- Closes the back of a gantry beam, over a motor and cables. It must come off rearward with the cables in place.
- Datum: x from the middle, y rearward from the uprights' front, z from the beam's mid height.
- Beam's back: y = 73. A moving cable chain passes above z = 50, as far back as y = 85.
- Uprights: x ±360 to ±390, back at y = 120. Posts on them end at y = 150 with M4 threads at x ±373, z -24 and 28.
- The motor, 60 mm square at x = 315, reaches y = 139.
- A cable duct ends below at z = -45, spanning x 274 to 324, y 123 to 148. Its bracket needs two M4 threads at x = 338, y = 130 and 141.
- Cables leave upward at x = -175, y = 89, in a grommet for a 28 mm hole.
- 300 a year.

The cover has to pull straight back, so everything that crosses it must enter from the front. I make it a channel, open towards the beam, from 1.5 mm DC01, laser-cut and bent.

Its top lies at z = 49, 1 mm under the chain. Its back rests on the posts, with 11 mm behind the motor. Top and bottom reach to 0.5 mm from the beam between the uprights, and are cut back to y = 120.5 behind them. Short end flanges close the sides at x = ±388.

Both cable ways are slots. The lower one is 55 mm wide and runs from the front edge over the duct. The upper one is 26 mm wide and ends in the 28 mm hole, so it snaps over a grommet that stays on the cables. Two clinch nuts beside the lower slot hold the duct's bracket.

The model, in OpenSCAD:

```openscad
// Beam rear cover. Both cable ways are open to the front, so that it comes off with the cables in place.

$fn = 96;
eps = 0.01;

CLEARANCE_M5 = 5.5;
CLINCH_M4 = 5.4;  // hole for a self-clinching nut
SHEET = 1.5;
BASE_HALF = 390;
SEAM = 0.5;
UPRIGHT_T = 30;
UPRIGHT_D = 120;
BEAM_HALF = BASE_HALF - UPRIGHT_T;
WEB_Y = [47, 73];
REAR_COVER_HALF = 388;
REAR_COVER_Z = [-45, 49];
REAR_COVER_POST = 30;
REAR_COVER_Y = UPRIGHT_D + REAR_COVER_POST + SHEET;
REAR_COVER_SCREW_X = BEAM_HALF + 13;
REAR_COVER_SCREW_Z = [2 - 26, 2 + 26];
DUCT_AT = [299, 135.5];
DUCT_SIZE = [50, 25];
GROMMET_AT = [-175, 89];
GROMMET_HOLE = 28;
DUCT_SLOT_X = [270, 325];
DUCT_SLOT_Y = 144.5;
ANGLE_HOLE = 14;
ANGLE_SCREWS = [-5.5, 5.5];

low = REAR_COVER_Z[0];
high = REAR_COVER_Z[1];
y = REAR_COVER_Y;
x = REAR_COVER_HALF;
front = WEB_Y[1] + SEAM;
behind = UPRIGHT_D + SEAM;

function arc(c, r, from, to, n = 24) =
    [for (i = [0:n]) let (a = from + (to - from) * i / n) c + r * [cos(a), sin(a)]];

module block(x, y, z) {
    translate([x[0], y[0], z[0]])
        cube([x[1] - x[0], y[1] - y[0], z[1] - z[0]]);
}

// Hole up through a sheet whose lower face is at the point.
module drill(point, d) {
    translate(point - [0, 0, eps])
        cylinder(d = d, h = SHEET + 2 * eps);
}

module rounded(u, v, r) {
    offset(r = r) offset(delta = -r)
        translate([u[0], v[0]])
            square([u[1] - u[0], v[1] - v[0]]);
}

// U section of a bent sheet, open towards -v, with the inner radius r.
module folded(u, v, t = SHEET, r = SHEET) {
    left = [u[0] + r + t, v[1] - r - t];
    right = [u[1] - r - t, v[1] - r - t];
    polygon(concat(
        [[u[0], v[0]]],
        arc(left, r + t, 180, 90),
        arc(right, r + t, 90, 0),
        [[u[1], v[0]], [u[1] - t, v[0]]],
        arc(right, r, 0, 90),
        arc(left, r, 90, 180),
        [[u[0] + t, v[0]]]
    ));
}

module shell() {
    difference() {
        rotate([0, -90, 0])
            linear_extrude(2 * (x - 2 * SHEET), center = true)
                folded([low, high], [front, y]);
        for (side = [0, 1])
            mirror([side, 0, 0])
                block([BEAM_HALF - SEAM, x], [0, behind], [low - eps, high + eps]);
    }
    translate([0, 0, low + 2 * SHEET])
        linear_extrude(high - low - 4 * SHEET)
            folded([-x, x], [behind, y]);
}

module cover() {
    difference() {
        shell();

        // duct slot
        translate([0, 0, low - eps])
            linear_extrude(SHEET + 2 * eps)
                rounded(DUCT_SLOT_X, [0, DUCT_SLOT_Y], 3.5);

        // cover screws
        for (side = [-1, 1], z = REAR_COVER_SCREW_Z)
            translate([side * REAR_COVER_SCREW_X, y, z])
                rotate([90, 0, 0])
                    translate([0, 0, -eps])
                        cylinder(d = CLEARANCE_M5, h = SHEET + 2 * eps);

        // grommet hole and its way to the front
        drill([GROMMET_AT[0], GROMMET_AT[1], high - SHEET], GROMMET_HOLE);
        block(
            [GROMMET_AT[0] - GROMMET_HOLE / 2 + 1, GROMMET_AT[0] + GROMMET_HOLE / 2 - 1],
            [0, GROMMET_AT[1]],
            [high - SHEET - eps, high + eps]
        );

        // clinch nuts of the duct angle
        for (s = ANGLE_SCREWS)
            drill([DUCT_AT[0] + DUCT_SIZE[0] / 2 + ANGLE_HOLE, DUCT_AT[1] + s, low], CLINCH_M4);
    }
}

cover();
```
